- Turns a piston's stroke into the opening and closing of two gripper jaws.
- Datum: the gripper's jaw face, z 0, on the piston's axis; all positions with the jaws closed.
- Each jaw has a slanted T-recess at 40° to the axis. Its pulling face passes x ±8.2 at z 11. The lips are 2.2 thick with a throat of 3.2; behind them is room 2.8 deep and 6 wide. The lips start at z 2.4: below that the jaw is cut away out to x ±4.6, to let the hook in.
- Moving 4.77 down opens each jaw by 4. The piston sets both stops.
- Room: slot roof at z 11, a plate at z 0.5. Entry is from below, through a slot 8 wide.
- Above: a Ø5 bronze guide with an O-ring, then a Ø5 piston socket with an O-ring, its floor at z 32.5. An M2.5 screw holds the end.
- Load: 288 N of pull at 8 bar, shared by both jaws, greased.
- 1,000 a year.

The hooks slide under load at every stroke, and the rod runs in a seal. Head and rod are one piece of 16MnCr5: the head milled, the rod turned, then case-hardened and ground.

The head is 5.8 mm thick in the 6 mm recess. Four slanted grooves leave a 2.6 mm web and a hook 2.72 mm thick on each side, with 0.08 mm of play in the jaw. Each hook bears on 1.3 mm of lip on either side of the web. With friction of 0.1 it presses with 144 / 0.72 = 200 N. When open, about 11 mm² is in contact, so the pressure is near 18 MPa.

At 4.9 mm high, the head stays about 0.4 mm clear of roof and plate at its two ends of travel, which leaves the stopping to the piston. The rod is ground to 4.97 mm. Its end is tapered at 30° to pass the O-rings and tapped M2.5, 6.5 mm deep.

The part in FreeCAD (millimetres):

```python
"""Wedge."""

import math
import FreeCAD as App
import Part
from FreeCAD import Vector

PITCH = {1.6: 0.35, 2: 0.4, 2.5: 0.45, 3: 0.5, 4: 0.7, 5: 0.8}  # ISO 261 coarse threads
DRILL_ANGLE = 140
LEAD_IN = 0.3
SEAL_RAMP = math.tan(math.radians(30))  # slope of the lead-ins that a seal passes
SEAL_LEAD = LEAD_IN / SEAL_RAMP
SLOT_TOP = 11
HEAD_GAP = 0.1
SLOPE = 40
RATIO = math.tan(math.radians(SLOPE))
HOOK_X = 8.2  # where the closed jaw's pulling face meets the top of the slot
RECESS_T = 2.8
RECESS_W = 6
THROAT_W = 3.2
HOOK_PLAY, HOOK_GROOVE, HOOK_LAND, HOOK_LEAD = 0.08, 2.5, 1.2, 0.5  # the play is lost motion only: a grip always bears on the same flanks
WEDGE_W, WEB_W = RECESS_W - 2 * HEAD_GAP, THROAT_W - 2 * LEAD_IN  # the lips clear the corner that the grinding wheel leaves at the web
END_GAP = 0.4  # the wedge stays clear at both ends, so that the piston is the stop
WEDGE_TOP, WEDGE_H = SLOT_TOP - END_GAP, 4.9
ROD_BORE, ROD_PLAY, ROD_M, ROD_THREAD = 5, 0.03, 2.5, 6.5
ROD_D = ROD_BORE - ROD_PLAY
ROD_END = 32.5
PAD_PROUD = 1.5


def tap_drill(m):
    return round(m - PITCH[m], 2)


def tap_drill_depth(m, depth):
    return depth + 1.6 * PITCH[m]


def tap_mouth(m):
    return 1.08 * m


def drill_point(d):
    return d / 2 / math.tan(math.radians(DRILL_ANGLE / 2))


def slope_x(z, off):
    """x at height z of the slanted plane that lies off outside the jaw's pulling face."""
    return HOOK_X + (z - SLOT_TOP) * RATIO + off / math.cos(math.radians(SLOPE))


def slope_band(inner, outer):
    """The strip between two slanted planes, from below the head to above it."""
    low, high = -PAD_PROUD, SLOT_TOP + 1
    return [(slope_x(low, inner), low), (slope_x(low, outer), low), (slope_x(high, outer), high), (slope_x(high, inner), high)]


def wedge_outline():
    off, tip, land = RECESS_T - HOOK_PLAY / 2, WEDGE_TOP - WEDGE_H, WEDGE_TOP - HOOK_LAND
    end = slope_x(land, off)
    half = [(slope_x(tip, off), tip), (end, land),
            (end, WEDGE_TOP - HOOK_LEAD), (end - HOOK_LEAD, WEDGE_TOP)]
    return half + [(-x, z) for x, z in reversed(half)]


def profile(points, y=0.0):
    """Face through (x, z) points at the given y."""
    corners = [Vector(x, y, z) for x, z in points]
    return Part.Face(Part.makePolygon(corners + corners[:1]))


def bored(d, depth):
    return Part.makeCylinder(d / 2, depth, Vector(0, 0, -depth))


def drilled(d, depth):
    point = drill_point(d)
    return bored(d, depth).fuse(Part.makeCone(0, d / 2, point, Vector(0, 0, -depth - point)))


def sunk(d):
    return Part.makeCone(0, d / 2, d / 2, Vector(0, 0, -d / 2))


def tapped(m, depth):
    hole = drilled(tap_drill(m), tap_drill_depth(m, depth))
    return hole.fuse(bored(m, depth)).fuse(sunk(tap_mouth(m))).removeSplitter()


wedge = profile(wedge_outline(), -WEDGE_W / 2).extrude(Vector(0, WEDGE_W, 0))

# Four slanted grooves leave a T-hook at each end
band = slope_band(HOOK_PLAY / 2 - HOOK_GROOVE, HOOK_PLAY / 2)
for y in (-WEDGE_W / 2, WEB_W / 2):
    groove = profile(band, y).extrude(Vector(0, (WEDGE_W - WEB_W) / 2, 0))
    wedge = wedge.cut(groove)
    wedge = wedge.cut(groove.mirror(Vector(0, 0, 0), Vector(1, 0, 0)))
wedge = wedge.removeSplitter()

# Outer top edges of the hooks
hook_start = slope_x(WEDGE_TOP, HOOK_PLAY / 2)
tops = [e for e in wedge.Edges
        if abs(e.CenterOfMass.z - WEDGE_TOP) < 1e-4
        and abs(abs(e.CenterOfMass.y) - WEDGE_W / 2) < 1e-4
        and abs(e.CenterOfMass.x) > hook_start]
wedge = wedge.makeChamfer(LEAD_IN, tops)

r = ROD_D / 2
rod = profile([(0, WEDGE_TOP), (r, WEDGE_TOP), (r, ROD_END - SEAL_LEAD), (r - LEAD_IN, ROD_END), (0, ROD_END)])
rod = rod.revolve(Vector(0, 0, 0), Vector(0, 0, 1), 360)
wedge = wedge.fuse(rod).removeSplitter()
wedge = wedge.cut(tapped(ROD_M, ROD_THREAD).translated(Vector(0, 0, ROD_END)))

result = wedge
Part.show(result)
```
